Please design the rating label for a recliner's actuator. It needs a printed field of 45 x 40 mm that can be read from above, and it must stay on for the life of the chair, indoors, with some dust and the odd wipe.

It goes on the gear box's top face, which is flat for 56 mm between two rounded chamfers and 74 mm wide. The box is black glass-filled nylon. Its two halves meet in a line along the length of this face, 35 mm from one edge. From that line each half falls away by 0.75°, so the surface is a very shallow ridge. The label is the last thing applied on the line, after the final test. We need 200,000 a year.

The field sets the size: 45 x 40 mm with a 4.5 mm margin all round gives 54 x 49 mm. That is shorter than the 56 mm flat, so I place the label on the middle of the flat, which leaves about 1 mm clear at each end. Only 2.5 mm further forward, its front edge would bend 1.3 mm over the rounding. Film this thick tries to straighten there, and the edge may lift long before the chair is worn out. A locating frame set on the box keeps the label within that 1 mm as it is applied.

I choose white self-adhesive PET film, 0.2 mm thick. It wipes clean, gives dark print a good contrast on a black box, and bends over the ridge. Centred on the joint, each side reaches 24.5 mm, where the face has dropped 24.5 x tan 0.75° = 0.3 mm; a rigid plate would rock there.

The corners have a radius of 3 mm, because square ones lift first when wiped. The outline is plain, so a steel-rule die cuts it from the printed web. The label crosses the joint, so anyone who opens the box has to cut it and fit a new one.

The part in FreeCAD (millimetres):

```python
"""Label."""

import FreeCAD as App
import Part
from FreeCAD import Vector

LABEL_L = 54  # goes on the middle of the box's 56 mm flat, clear of the rounding at both ends
LABEL_W = 49
LABEL_T = 0.2
LABEL_CORNER = 3

label = Part.makeBox(LABEL_L, LABEL_W, LABEL_T, Vector(-LABEL_L / 2, -LABEL_W / 2, 0))
corners = [
    e
    for e in label.Edges
    if abs(e.CenterOfMass.z - LABEL_T / 2) < 1e-6
]
label = label.makeFillet(LABEL_CORNER, corners)

result = label
Part.show(result)
```
